When a rider zeroes the trip meter, the reset axle should click into place and refuse to turn back. A spring on the frame has to do both. Positions are from the axle's axis, at the outer face of the frame's wall.

- Axle: its 5 mm head stands out from the wall. From 2 to 9 mm out it has a notch that faces down at zero, with its floor 1.6 mm below the axis.
- The notch has a wall 0.5 mm past the axis, on the side away from the fixing holes. It is open toward them.
- Forward turning carries the notch's wall away from the holes.
- Fixing: two 2.1 mm holes in the 1.5 mm steel wall, 7.8 mm below the axis and 19.8 and 24.8 mm to one side.
- The spring presses lightly at rest, so that the axle can't rattle.
- Backward torque reaches 100 N mm.

It should last the motorcycle's life; 20,000 a year.

A leaf of spring steel, 0.5 mm thick and 5 mm wide, reaches from the fixing holes to the axle's underside. It can be stamped flat and bent once, on a 2 mm inside radius, to make a foot for two rivets.

Free, its upper face lies 0.4 mm above the notch's floor, so it is preloaded at rest. The round head pushes it down 1.3 mm. With a free length of 16.3 mm that takes 3 × 206,000 × 0.052 × 1.3 / 16.3³ = 10 N at most, and bends it to about 760 MPa, which hardened spring strip bears.

The tip ends 0.05 mm short of the notch's wall at zero. Turned backward, the wall meets the leaf end-on. 100 N mm at 1.85 mm is 54 N, and the leaf would buckle at about 94 N. Turned forward, the wall moves away and the open side lifts the leaf out. The leaf has 1 mm to spare at each end of the notch.

The part in CadQuery (millimetres):

```python
"""Click spring. A leaf under the trip axle's head, riveted to the wall by its foot; drawn into the notch's floor by its preload.
The origin is the speedometer's, not the axle's: the axle's axis runs along x at y = -14.3, z = 66.3, and the wall's outer face lies at x = -19.75, with outward toward -x."""

import cadquery as cq

KNOB_X = -32
CLICK_T, CLICK_W, CLICK_BEND, CLICK_FOOT, CLICK_PRELOAD = 0.5, 5, 2, (2, 14), 0.4
CLICK_FLOOR, CLICK_WALL, RIVET_D, RIVET_YS, RIVET_Z = 1.6, 0.5, 2, (5.5, 10.5), 58.5
FRAME_T = 1.5
FRAME_W = 42
LEFT_X = -18.25
CROSS_WHEEL = (0.8, 8, 0.5)
UPRIGHT_WHEEL = (1, 14, 0.3)
DRIVE_WHEEL = (0.8, 20, 0.1)
SPINDLE_WORM, CROSS_WORM, UPRIGHT_WORM = (0.8, 8, 6), (1, 6.6, 9), (0.8, 6.44, 9)  # module, pitch diameter, length
AXLE_Z = 66.3


def reach(wheel, worm=(0, 0, 0)):
    """From a wheel's axis to its worm's."""
    return wheel[0] * (wheel[1] / 2 + wheel[2]) + worm[1] / 2


CROSS_Y = reach(CROSS_WHEEL, SPINDLE_WORM)
UPRIGHT_Y = CROSS_Y - reach(UPRIGHT_WHEEL, CROSS_WORM)
AXLE_Y = round(reach(DRIVE_WHEEL, UPRIGHT_WORM) - UPRIGHT_Y, 2)  # the odometer lies at +, the trip meter at -
OUTSIDE_X = LEFT_X - FRAME_T


def rounded(points, height):
    """Corner points (x, y, radius) as a prism of this height."""
    prism = cq.Workplane("XY").polyline([p[:2] for p in points]).close().extrude(height)
    for x, y, radius in points:
        prism = prism.edges(cq.selectors.NearestToPointSelector((x, y, height / 2))).fillet(radius)
    return prism


CLICK_BEND_X = OUTSIDE_X - CLICK_T - CLICK_BEND
CLICK_XS, CLICK_Z = (CLICK_BEND_X - CLICK_T - CLICK_W, CLICK_BEND_X - CLICK_T), AXLE_Z - CLICK_FLOOR + CLICK_PRELOAD
CLICK_TIP_Y, CLICK_FOOT_Z = -AXLE_Y - CLICK_WALL + 0.05, RIVET_Z - 3.5


def click_outline(foot):
    """The click spring from above, with its foot out to this x."""
    (outer, inner), (front, back) = CLICK_XS, CLICK_FOOT
    return [(outer, CLICK_TIP_Y, 0.3), (outer, back, 1), (foot, back, 1), (foot, front, 1), (inner, front, 0.4), (inner, CLICK_TIP_Y, 0.3)]


leaf = (
    cq.Workplane("XZ")
    .moveTo(KNOB_X, CLICK_Z)
    .lineTo(CLICK_BEND_X, CLICK_Z)
    .radiusArc((OUTSIDE_X, CLICK_Z - CLICK_BEND - CLICK_T), CLICK_BEND + CLICK_T)
    .lineTo(OUTSIDE_X, CLICK_FOOT_Z)
    .lineTo(OUTSIDE_X - CLICK_T, CLICK_FOOT_Z)
    .lineTo(OUTSIDE_X - CLICK_T, CLICK_Z - CLICK_BEND - CLICK_T)
    .radiusArc((CLICK_BEND_X, CLICK_Z - CLICK_T), -CLICK_BEND)
    .lineTo(KNOB_X, CLICK_Z - CLICK_T)
    .close()
    .extrude(FRAME_W / 2, both=True)
    .intersect(rounded(click_outline(0), AXLE_Z))
)
rivet_holes = (
    cq.Workplane("YZ")
    .pushPoints([(y, RIVET_Z) for y in RIVET_YS])
    .circle((RIVET_D + 0.1) / 2)
    .extrude(KNOB_X)
)

result = leaf.cut(rivet_holes)
```
